We need a cam that pulls an oven door shut. It sits on the inner end of the handle's spindle and runs in behind a fixed mushroom-headed stud.

Seen from the front, the stud's axis is 26 mm to the left of the spindle's. Its neck is 6 mm across and its head 16 mm. With the door shut, the cam's front face lies against the back of that head. The last 5.7 mm of closing, measured at the stud, are against a gasket and springs, which reach 59 N at the stud.

The handle turns 90° clockwise to latch. When open, the cam must be clear of the head. When latched, the load must not turn it back.

The spindle is 10 mm across, with two flats 7 mm apart and 7.8 mm long. With the handle latched they face left and right. An M5 screw with a 15 mm washer holds the cam against the flats' shoulder. Expect ten closings a day for years, and 1,200 cams a year.

The cam is a lobe on a 22 mm hub. Its rim has a radius of 22 mm, which reaches 4 mm under the stud's head and stays 1 mm from the neck.

It is 8 mm thick, 0.2 mm more than the flats' length, so the screw clamps the cam and not the spindle's end. The hole is 10.2 mm with flats 7.15 mm apart.

The lobe spans 92°. From its leading edge a plane at 17° rises about 6 mm: the 5.7 mm of closing and a little lead-in. A plane is one milling pass with the part tilted, where a true helix would need a turning axis. The last 24° are level. When latched, the head rests there, and the load has no slope to push the cam back.

The ramp stops 6 mm to the left of the spindle's axis, seen from the front with the handle latched. A plane that ran on across the hub would take away half of the face that meets the flats' shoulder, leaving a gap of up to 1.1 mm, so the cam would bear on one side of its screw only and could tip. What stays at full height beside the ramp reaches 16 mm from the axis, and the stud's head comes no nearer than 18 mm.

C45 is hard enough for steel sliding on steel if the ramp and the level part are kept greased; dry, they would scuff once the zinc has rubbed off. The cam is cut from bright-drawn flat, 40 x 8 mm, which is at most 0.09 mm thin. Rolled plate can be 0.3 mm thin, and the screw would then clamp the spindle's end. The outline is laser cut, then the ramp is milled and the part zinc plated. Bending at the hub is only a few MPa; wear decides here.

The part in CadQuery (millimetres):

```python
"""Latch cam."""

import math

import cadquery as cq

SPINDLE_D = 10
SPINDLE_FLATS = 7
CAM_T = 8
CAM_R = 22
CAM_HUB_R = 11
CAM_ARC = (112, 204)
CAM_RAMP_FROM = 180
CAM_SLOPE = 17
CAM_RAMP_STOP = 6  # left of the axis, so that the hub keeps its whole seat


def rim(angle):
    a = math.radians(angle)
    return (CAM_R * math.cos(a), CAM_R * math.sin(a))


cam = (
    cq.Workplane("XY")
    .lineTo(*rim(CAM_ARC[0]))
    .threePointArc(rim(sum(CAM_ARC) / 2), rim(CAM_ARC[1]))
    .close()
    .extrude(CAM_T)
    .union(cq.Workplane("XY").circle(CAM_HUB_R).extrude(CAM_T))
    .edges("|Z")
    .filter(lambda e: e.Center().x < 0)
    .fillet(2)
)

spindle = (
    cq.Workplane("XY")
    .circle(SPINDLE_D / 2 + 0.1)
    .extrude(CAM_T)
    .intersect(
        cq.Workplane("XY")
        .rect(SPINDLE_FLATS + 0.15, 2 * SPINDLE_D)
        .extrude(CAM_T)
    )
)

ramp = (
    cq.Workplane("XZ", origin=(0, CAM_RAMP_STOP, 0))
    .polyline([
        (0, CAM_T),
        (2 * CAM_R, CAM_T - 2 * CAM_R * math.tan(math.radians(CAM_SLOPE))),
        (2 * CAM_R, CAM_T),
    ])
    .close()
    .extrude(-CAM_R)  # away from the hub
    .rotate((0, 0, 0), (0, 0, 1), CAM_RAMP_FROM - 90)
)

result = cam.cut(spindle).cut(ramp)
```
